- Warms the bimetal strip of a 5 A breaker with the current that it carries.
- Datum: the strip's middle plane and the start of its insulating sleeve.
- The sleeve is braided glass fibre for 600 °C, 6.7 x 1.5 mm outside and 21.6 mm long.
- One end is welded to a flat steel runner 2.6 mm below the middle plane, at the start of the sleeve. A flexible lead is welded on top, about 20 mm along.
- It must give about 1.2 W at 5 A.
- In a short circuit it takes up to about 9,000 A²s (estimate) before the arc bypasses it.
- It must let the strip bend by several millimetres, and slide on over the strip's end.
- 400,000 a year.

1.2 W at 5 A means 48 mΩ. FeCrAl has the resistance for that in a short, thick ribbon, and bears red heat.

I wind ribbon 0.5 mm thick three times round the sleeve. About 69 mm at 2 mm² gives 1.4 µΩm x 69 mm / 2 mm² = 48 mΩ. The same section decides the fault case: about 0.107 K per A²s makes some 960 K at 9,000 A²s, to be proved by test. From 115 °C at 5 A that ends near 1,075 °C. The ribbon bears this, but it is some 475 K above the limit of a glass sleeve: the glass can soften and let the strip short the winding, and the breaker then trips late on overload. So before this is made, the sleeve must change from glass to braided silica, which bears 1,000 °C lastingly and more for seconds. I ask the sleeve's designer for that; the test must cover the silica too. It keeps the sleeve's size, 6.7 x 1.5 mm outside with a wall of 0.35 mm and 21.6 mm long, and the winding is drawn to that.

The turns advance 4.4 mm each and the ribbon covers 4.1 mm of that, so 0.3 mm stays open between them. This spreads the heat over the sleeve and lets the winding follow the strip. The ribbon lies on the sleeve's flat sides and clears its edges by 0.15 mm.

The first end drops to the runner as a foot. The last half turn lies on top for the lead. The ribbon is sheared on the slant, then wound on a flat mandrel.

The model, in build123d:

```python
"""Heater. Resistance ribbon, wound flat about Z; its foot is welded to the arc runner, and its last turn takes the braid."""

from build123d import *

BIMETAL_T = 0.8
BIMETAL_W = 6
BIMETAL_Y = 20.4
RIBBON_W = 4.1
RIBBON_T = 0.5
HEATER_RISE = 0.25
HEATER_TURNS = 3
SLEEVING_T = 0.35
RUNNER_T = 0.8
RUNNER_TOP = 17.4
TURN_X, TURN_Y, HEATER_FOOT = BIMETAL_W / 2 + 1.5 * RIBBON_T, (BIMETAL_T + RIBBON_T) / 2 + SLEEVING_T, RUNNER_TOP + (RUNNER_T + RIBBON_T) / 2 - BIMETAL_Y
TURNS = [(TURN_X, TURN_Y), (-TURN_X, TURN_Y), (-TURN_X, -TURN_Y), (TURN_X, -TURN_Y)] * HEATER_TURNS
HEATER_PATH = [(-1, HEATER_FOOT), (TURN_X, HEATER_FOOT), *TURNS, TURNS[0], (-BIMETAL_W / 2, TURN_Y)]

z, middles = RIBBON_W / 2, [HEATER_PATH[0], *[(Vector(a) + Vector(b)) / 2 for a, b in zip(HEATER_PATH[1:-2], HEATER_PATH[2:-1])], HEATER_PATH[-1]]
with BuildPart() as part:
    for points in zip(middles, HEATER_PATH[1:], middles[1:]):
        with BuildLine(mode=Mode.PRIVATE) as corner:
            FilletPolyline(*points, radius=1.5 * RIBBON_T)
        for edge in corner.wire().order_edges():
            add(Solid.make_loft([Plane(edge @ t + (0, 0, z + t * edge.length * HEATER_RISE), (0, 0, 1), edge % t) * Wire.make_rect(RIBBON_W, RIBBON_T)
                                 for t in (0, 0.25, 0.5, 0.75, 1)]))
            z += edge.length * HEATER_RISE

result = part.part
```
